- Fixed band over the top and sides of a toy robot's head, like a pair of headphones, with its ends behind the ears.
- Datum: the head's centre on the ears' axis, y to the back, z up.
- The head is 82.6 mm wide and 65 mm high at the ears' axis. Behind it, it narrows to 64 × 44 mm at y = 25.3, and ends at y = 27.5.
- Four bosses on its back end at y = 26: at x = ±33, z = −3.5 and at x = ±34.5, z = 18. They take 2.3 × 8 mm screws from behind.
- Ears: 33 mm across. Their flags pass outside x = 45.1, from z = 21.6 to 34.
- Sound leaves the head's back within 13 mm of the centre and must stay free.
- Overall limit: z = 60, y = 50.
- A child pulls with 70 N at the top middle, z = 46, backward or upward.
- 100,000 a year.

A pull at the top works on a long lever. With only the lower pair of screws, the band would hinge on them. The upper pair, 21.5 mm higher, holds it: 70 × 49.7 / 21.5 = 162 N, or 81 N a screw.

The lower screws pass through 3 mm tabs that grow taller toward the side wall. The upper ones sit in 7 mm tubes, each tied to the wall by a 1.8 mm web.

The band is a hood in ABS with a 2.6 mm wall. Its back is open 68 mm wide, from z = 31.6 down, which frees the sound and saves material. Below, it is cut away behind the ears, with a round relief that clears each by 0.1 mm. Its sides draw in toward the top and so pass inside the flags.

The middle of the top is raised by about 3.3 mm. All openings and screw wells face backward, so the mould needs no slides.

The model, in FreeCAD:

```python
"""Headband."""

import math
import FreeCAD as App
import Part
from FreeCAD import Vector

SIDES = (1, -1)
RIB_DRAFT = 0.6
PLAY = 0.1
CLEAR_D = 2.6
WELL_D = 4.9
TUBE_D = 7
SCREW_FLOOR = 1.6
EAR_D = 33
BAND = [(10, 45.7, 43.3, -43.3, 3.9), (17, 45.6, 43.15, -43.15, 3.9), (24, 45.45, 42.9, -42.9, 3.9), (30.5, 45.2, 42.3, -42.3, 3.9),
        (36, 44.2, 40.9, -40.9, 3.8), (39.8, 41.8, 38.4, -38.4, 3.5), (42.5, 37.9, 34.9, -34.9, 3.05)]
BAND_MIDDLE = [(18, 25.2, 46.5, 22, 3), (24, 25, 46.2, 22.2, 3), (30.5, 24.7, 45.5, 22.6, 3), (36, 24.2, 43.9, 23.2, 3), (40, 23, 40.8, 24, 3), (42.2, 21, 37.1, 25, 3)]
BAND_WALL, BAND_OPENING = 2.6, (34.2, 31.6, -31.6, 2.9)
BAND_FRONT_EDGE = [(21.6, 55), (21.6, 9, 7), (11, 4.6)]  # y, z
BAND_LOWER_EDGE = [(11, -10.6), (27.5, -9.6, 14), (46, 22), (46, 55)]
BAND_SCREW = (33, -3.5)
BAND_TAB_Y = 26
BAND_TAB_T = 3
BAND_ROOT_X = 41.4
BAND_TUBE, BAND_WEB = (34.5, 18), 1.8  # a second screw on each side, in a webbed tube, keeps the band from hinging on its tabs


def tan(degrees):
    return math.tan(math.radians(degrees))


def spot(axis, u, v, w):
    """The point w along an axis; u and v are the two other coordinates in the order x, y, z."""
    return Vector(*{"x": (w, u, v), "y": (u, w, v), "z": (u, v, w)}[axis])


def rect(u0, u1, v0, v1):
    return [(u0, v0), (u1, v0), (u1, v1), (u0, v1)]


def flipped(corners, side=-1):
    return [(side * c[0], *c[1:]) for c in corners]


def both(half):
    """A symmetric outline from its +x half."""
    return half + [c for c in flipped(half[::-1]) if c[0]]


def outline(axis, corners, w):
    """A closed outline of lines and corner arcs at w along the axis."""
    points = [spot(axis, c[0], c[1], w) for c in corners]
    ways = [(q - p).normalize() for p, q in zip(points, points[1:] + points[:1])]
    arcs = []
    for k, corner in enumerate(corners):
        p, a, b = points[k], ways[k - 1], ways[k]
        if len(corner) > 2:
            r, t = corner[2], math.tan(a.getAngle(b) / 2)
            middle = p + (b - a).normalize() * (r * (math.hypot(1, t) - 1))
            arcs.append([p - a * (r * t), middle, p + b * (r * t)])
        else:
            arcs.append([p])
    edges = []
    for arc, following in zip(arcs, arcs[1:] + arcs[:1]):
        if len(arc) > 1:
            edges.append(Part.Arc(*arc).toShape())
        edges.append(Part.LineSegment(arc[-1], following[0]).toShape())
    return Part.Wire(edges)


def stack(axis, *levels):
    """A solid through outlines at several levels (corners, w): drafted walls."""
    return Part.makeLoft([outline(axis, corners, w) for corners, w in levels], True, True)


def prism(axis, corners, w0, w1):
    """An outline drawn from w0 to w1."""
    return Part.Face(outline(axis, corners, w0)).extrude(spot(axis, 0, 0, w1 - w0))


def rod(axis, at, d, w0, w1, draft=0):
    """A boss, pin or hole of diameter d at w0, widening by the draft toward w1."""
    base, way, high = spot(axis, *at, w0), spot(axis, 0, 0, w1 - w0), abs(w1 - w0)
    if draft:
        return Part.makeCone(d / 2, d / 2 + high * tan(draft), high, base, way)
    return Part.makeCylinder(d / 2, high, base, way)


def screw_well(axis, at, joint, out):
    """The room for a screw's head, from out down to the floor that lies on the joint, and the hole through that floor."""
    way = math.copysign(1, out - joint)
    seat = joint + way * SCREW_FLOOR
    return rod(axis, at, WELL_D, seat, out, RIB_DRAFT).fuse(rod(axis, at, CLEAR_D, joint - way / 2, seat + way))


def oval(half, top, bottom, full, count=14):
    """Half of a full oval (x, z), from its top to its bottom."""
    points = []
    for k in range(count + 1):
        angle = math.radians(90 - 180 * k / count)
        u, v = math.cos(angle), math.sin(angle)
        s = (abs(u) ** full + abs(v) ** full) ** (1 / full)
        points.append((round(half * u / s, 6), (top + bottom) / 2 + (top - bottom) / 2 * v / s))
    return points


def ring_curve(points):
    """A smooth closed curve. Its tangent at the first point is given, so that symmetric points give a symmetric curve."""
    way = ((points[1] - points[-1]) * 8 - (points[2] - points[-2])) * (1 / 12)
    count = len(points)
    first, last = points[0] + way * (1 / 3), points[0] - way * (1 / 3)
    # the poles of a cubic spline through the points, at even parameters
    diagonal = [3.5] + [4.0] * (count - 3) + [3.5]
    values = [p * 6 for p in points[1:]]
    values[0] = values[0] - first * 1.5
    values[-1] = values[-1] - last * 1.5
    for k in range(1, count - 1):
        share = 1 / diagonal[k - 1]
        diagonal[k] -= share
        values[k] = values[k] - values[k - 1] * share
    inner = [values[-1] * (1 / diagonal[-1])]
    for k in range(count - 3, -1, -1):
        inner = [(values[k] - inner[0]) * (1 / diagonal[k])] + inner
    curve = Part.BSplineCurve()
    curve.buildFromPolesMultsKnots([points[0], first] + inner + [last, points[0]], [4] + [1] * (count - 1) + [4],
                                   [float(k) for k in range(count + 1)], False, 3)
    return Part.Wire([curve.toShape()])


def evenly(rings, step=1.8):
    """Rings at even steps, on curves that pass through the given ones and never overshoot them: a loft through uneven sections bulges."""
    gaps = [sum((q - p).Length for p, q in zip(a, b)) / len(a) for a, b in zip(rings, rings[1:])]
    flat = [[value for p in ring for value in (p.x, p.y, p.z)] for ring in rings]
    rates = [[(v - u) / h for u, v in zip(a, b)] for a, b, h in zip(flat, flat[1:], gaps)]
    slopes = [rates[0], *([2 * p * q / (p + q) if p * q > 0 else 0 for p, q in zip(a, b)] for a, b in zip(rates, rates[1:])), rates[-1]]
    out, count = [], round(sum(gaps) / step)
    for i in range(count + 1):
        s, k = i * sum(gaps) / count, 0
        while k < len(gaps) - 1 and s > gaps[k]:
            s, k = s - gaps[k], k + 1
        t, h = s / gaps[k], gaps[k]
        values = [(1 + 2 * t) * (1 - t) ** 2 * a + t * (1 - t) ** 2 * h * p + t * t * (3 - 2 * t) * b + t * t * (t - 1) * h * q
                  for a, b, p, q in zip(flat[k], flat[k + 1], slopes[k], slopes[k + 1])]
        out.append([Vector(*values[j:j + 3]) for j in range(0, len(values), 3)])
    return out


def skin(rows, inset=0):
    """A smooth body along y through symmetric rows, set inward by inset. It runs on past its first row, and its closed end keeps a wall."""
    grid = evenly([[Vector(x, row[0], z) for x, z in both(oval(*row[1:]))] for row in rows])
    last, rings = len(grid) - 1, []
    for i, ring in enumerate(grid):
        across = [b - a for a, b in zip(grid[max(i - 1, 0)], grid[min(i + 1, last)])]
        points = [p - (ring[(k + 1) % len(ring)] - ring[k - 1]).cross(across[k]).normalize() * inset for k, p in enumerate(ring)]
        if i == 0:
            rings.append([q + d * ((ring[0].y - inset - q.y) / d.y) for q, d in zip(points, across)])
            if inset:
                rings.append(points)
        elif i == last:
            rings.append([Vector(q.x, ring[0].y - inset, q.z) for q in points])
        else:
            rings.append(points)
    wires = [ring_curve(ring[len(ring) // 2:] + ring[:len(ring) // 2]) for ring in rings]
    return Part.makeLoft(wires, True, False, False, 8)


def window(half, top, bottom, full, y0, y1):
    points = [Vector(x, y0, z) for x, z in both(oval(half, top, bottom, full))]
    return Part.Face(ring_curve(points)).extrude(Vector(0, y1 - y0, 0))


def band_form(inset=0):
    return skin(BAND, inset).fuse(skin(BAND_MIDDLE, inset))


def band_tab(side, root):
    """A screw's tab, which grows taller toward its root in the band's wall."""
    x, z = BAND_SCREW
    return flipped([(x - 2.7, z - 3.4, 2), (root, z - 3.4), (root, z + 7), (BAND_ROOT_X - 3, z + 7), (x - 2.7, z + 2.6, 2)], side)


(x, z), (tube_x, tube_z) = BAND_SCREW, BAND_TUBE
tubes = [rod("y", (s * tube_x, tube_z), TUBE_D, BAND_TAB_Y, 46, RIB_DRAFT) for s in SIDES]

room = band_form(BAND_WALL).cut(tubes)
web, grow = BAND_WEB / 2, (46 - BAND_TAB_Y) * tan(RIB_DRAFT)
for s in SIDES:
    room = room.cut(stack("y",
                          (flipped(rect(tube_x, 46, tube_z - web, tube_z + web), s), BAND_TAB_Y),
                          (flipped(rect(tube_x - grow, 46 + grow, tube_z - web - grow, tube_z + web + grow), s), 46)))
    room = room.cut(prism("y", band_tab(s, 46), BAND_TAB_Y, BAND_TAB_Y + BAND_TAB_T))
    room = room.cut(stack("y",
                          (flipped(rect(BAND_ROOT_X, 46, z - 3.3, z + 7), s), BAND_TAB_Y + 1),
                          (flipped(rect(BAND_ROOT_X + 0.25, 46, z - 3.3, z + 7.25), s), 40)))

band = band_form().cut(room)
band = band.cut(window(*BAND_OPENING, 36, 45).cut(tubes))
band = band.common(prism("x", BAND_FRONT_EDGE + BAND_LOWER_EDGE, -50, 50))
band = band.cut(rod("x", (0, 0), EAR_D + 2 * PLAY, -50, 50))
band = band.cut([rod("y", (s * x, z), CLEAR_D, 20, 35) for s in SIDES])
band = band.cut([screw_well("y", (s * tube_x, tube_z), BAND_TAB_Y, 46) for s in SIDES])

result = band.removeSplitter()
Part.show(result)
```
